This pinion drives a servo's output gear, the most heavily loaded mesh in the train. Positions along its axis, in millimetres:

- Bronze bushes, bore 3: from −2.65 to −0.25 and from 10.95 to 13.35. The first one's flange, Ø5.4, its bore chamfered 0.15, is a thrust face at −0.25.
- A faster gear, bore 3, runs on this part from 7.6 to 10.9; its end at 7.6, where the bore is chamfered 0.3, is the other thrust face.
- A steel wheel is pressed on from 0 to 2.4. Its hole will follow the form you choose. Tooth force 185 N.
- Output gear: 34 teeth, module 0.5, 20 degrees, shift −0.4, axis 11 away, from 2.8 to 7.3. Reduction 3.4:1, tooth force 490 N.

Both forces push the same way. Leave about 0.15 of end play between the two thrust faces. The part turns at 280 rpm in grease. 3,000 a year.

I cut the teeth and both journals in one piece, because a bore for a separate pin would weaken a pinion with a 4.15 mm root.

Ten teeth give 3.4:1, and a shift of +0.4 suits the output gear at 11 mm. The far bush takes (490 × 6.5 + 185 × 2.65) / 13.6 = 270 N. At the collar, 4.6 mm away, the 2.98 mm journal is bent with 270 × 4.6 / 2.6 = 480 MPa. That calls for steel with a strong core: 16MnCr5, hobbed, case-hardened, with ground journals. A 0.3 mm fillet eases that corner.

The far journal is 5.7 mm long, to pass through the faster gear into its bush. Collars of 4.1 mm stand 0.15 mm proud and keep the tooth ends off both thrust faces.

For the wheel, the teeth are turned down to 5.4 mm over 2.4 mm. Their flanks carry the torque, and the full teeth behind are the stop.

The model, in FreeCAD:

```python
"""Third pinion."""

import math
import FreeCAD as App
import Part
from FreeCAD import Vector

BREAK = 0.15  # chamfer on small edges
MODULE = 0.5
TEETH = 10
SHIFT = 0.4
BACKLASH = 0
PRESSURE_ANGLE = 20
STUB_D = 5.4
STUB_L = 2.4
FIRST_PINION_L = 3.3
THIRD_PINION_L = 7.4
SHAFT_D = 3
COLLAR_D = 4.1
SHAFT_FILLET = 0.3
SHAFT_PLAY = 0.02  # off the ground journals
THRUST_H = 0.15  # collars that keep the ends of the teeth off the thrust faces
BUSH_L = 2.2
FLANGE_T = 0.2

TIP_D = MODULE * (TEETH + 2 + 2 * SHIFT)
SHORT_JOURNAL = FLANGE_T + BUSH_L  # ends 0.1 inside its bush
LONG_JOURNAL = FIRST_PINION_L + SHORT_JOURNAL  # passes through the first gear as well


def polar(radius, angle):
    return Vector(radius * math.cos(angle), radius * math.sin(angle), 0)


def half_tooth(radius):
    """Half the angle that a tooth spans at this radius."""
    involute = lambda a: math.tan(a) - a
    pitch, pressure = MODULE * TEETH / 2, math.radians(PRESSURE_ANGLE)
    thickness = MODULE * (math.pi / 2 + 2 * SHIFT * math.tan(pressure)) - BACKLASH
    return thickness / (2 * pitch) + involute(pressure) - involute(math.acos(min(1, pitch * math.cos(pressure) / radius)))


def teeth():
    """Involute outline with a tooth on +x."""
    outer = TIP_D / 2
    inner = outer - 2.25 * MODULE
    start = MODULE * TEETH / 2 * math.cos(math.radians(PRESSURE_ANGLE))
    middle = (start + outer) / 2
    step = 2 * math.pi / TEETH
    edges = []
    for k in range(TEETH):
        flank = lambda r, side, n=k: polar(r, n * step + side * half_tooth(r))
        edges += [
            Part.LineSegment(flank(inner, -1), flank(start, -1)).toShape(),
            Part.Arc(flank(start, -1), flank(middle, -1), flank(outer, -1)).toShape(),
            Part.Arc(flank(outer, -1), polar(outer, k * step), flank(outer, 1)).toShape(),
            Part.Arc(flank(outer, 1), flank(middle, 1), flank(start, 1)).toShape(),
            Part.LineSegment(flank(start, 1), flank(inner, 1)).toShape(),
            Part.Arc(flank(inner, 1), polar(inner, (k + 0.5) * step), flank(inner, -1, k + 1)).toShape(),
        ]
    return Part.Face(Part.Wire(edges))


def rims(part, z, radius):
    """The circles of this radius that lie at this height."""
    circles = [e for e in part.Edges if isinstance(e.Curve, Part.Circle)]
    return [e for e in circles if abs(e.Curve.Center.z - z) < 1e-4 and abs(e.Curve.Radius - radius) < 1e-4]


def pinion_with_stub(length):
    """The stub begins at z = 0; the wheel stops on the full teeth."""
    wheel = teeth().extrude(Vector(0, 0, length))
    points = [
        Vector(STUB_D / 2 - BREAK, 0, 0),
        Vector(TIP_D, 0, 0),
        Vector(TIP_D, 0, STUB_L),
        Vector(STUB_D / 2, 0, STUB_L),
        Vector(STUB_D / 2, 0, BREAK),
    ]
    profile = Part.Face(Part.makePolygon(points + points[:1]))
    return wheel.cut(profile.revolve(Vector(0, 0, 0), Vector(0, 0, 1), 360))


length = THIRD_PINION_L
radius, near, far = (SHAFT_D - SHAFT_PLAY) / 2, -THRUST_H, length + THRUST_H
bottom, top = near - SHORT_JOURNAL, far + LONG_JOURNAL

collar = Part.makeCylinder(COLLAR_D / 2, far - near, Vector(0, 0, near))
journals = Part.makeCylinder(radius, top - bottom, Vector(0, 0, bottom))
pinion = collar.fuse(journals).removeSplitter()
pinion = pinion.makeFillet(BREAK, rims(pinion, near, radius))
pinion = pinion.makeFillet(SHAFT_FILLET, rims(pinion, far, radius))
pinion = pinion.makeChamfer(BREAK, rims(pinion, bottom, radius))
pinion = pinion.makeChamfer(SHAFT_FILLET, rims(pinion, top, radius))

result = pinion.fuse(pinion_with_stub(length)).removeSplitter()
Part.show(result)
```
